A slope mower needs the main sheet of a petrol tank that holds at least 7 litres. The tank stands on a frame member and leans back against the rear box's front wall, which rises 206 mm above that member and then slopes back to a roof 234 mm up. The generator on the moving deck passes about 90 mm ahead of the wall, and 730 mm is free across. Two flat end plates and an embossed front plate, all of 1.5 mm steel, close the tank by welding. A filler neck of 48 mm outside and 38 mm bore stands on top, 250 mm left of the middle and 29.5 mm ahead of the wall. The tank must stay tight under vibration and slosh; 300 a year.

Top, back and bottom come from one 1.5 mm DC01 sheet, laser-cut and folded to a channel. Two folds replace two long welds, and every fold is one seam less to leak. The back lies flat against the box's wall, which supports most of the widest plain face against slosh.

The channel is 234 mm high, level with the box's roof, and 57.5 mm deep, which leaves over 30 mm to the moving generator for hoses and leads. At 613 mm long, it encloses 613 × 56 × 231 mm = 7.9 litres once the plates are on.

Its free edges lie in flat planes, so the plates sit against them and are welded from outside. A 2 mm inner bend radius leaves just enough flat on top for the 48 mm neck. The 38 mm hole under it matches the neck's bore, so there is no ledge to catch fuel.

The part in FreeCAD (millimetres):

```python
"""Tank shell, drawn where it stands in the machine: x forward, y to the left from the middle, z up from the ground.

The rear box's front wall is at x = -437, the top of the frame member at z = 350.
"""

import FreeCAD as App
import Part
from FreeCAD import Vector

TUBE = 50
RAIL_REAR = -437
CROSS_Z = 325
BOX_TOP = 584
TANK_T, TANK_BEND, TANK_HALF, TANK_FRONT, TANK_BOTTOM = 1.5, 2, 308, -378, CROSS_Z + TUBE / 2
NECK_Y = 250
NECK_BORE = 38
NECK_X = (RAIL_REAR + TANK_FRONT) / 2


def rounded_block(x, z, length, half_width, height, r):
    """A block centred on y = 0; its two rear edges along y are rounded."""
    block = Part.makeBox(length, 2 * half_width, height, Vector(x, -half_width, z))
    edges = [e for e in block.Edges
             if abs(e.CenterOfMass.x - x) < 1e-4 and abs(e.CenterOfMass.y) < 1e-4]
    return block.makeFillet(r, edges)


depth = TANK_FRONT - TANK_T - RAIL_REAR
height = BOX_TOP - TANK_BOTTOM

outside = rounded_block(RAIL_REAR, TANK_BOTTOM, depth, TANK_HALF - TANK_T, height, TANK_BEND + TANK_T)
# the inside runs out past the open front and sides
inside = rounded_block(RAIL_REAR + TANK_T, TANK_BOTTOM + TANK_T, depth, TANK_HALF, height - 2 * TANK_T, TANK_BEND)
neck = Part.makeCylinder(NECK_BORE / 2, 6, Vector(NECK_X, NECK_Y, BOX_TOP - 5))

shell = outside.cut(inside).cut(neck)

result = shell
Part.show(result)
```
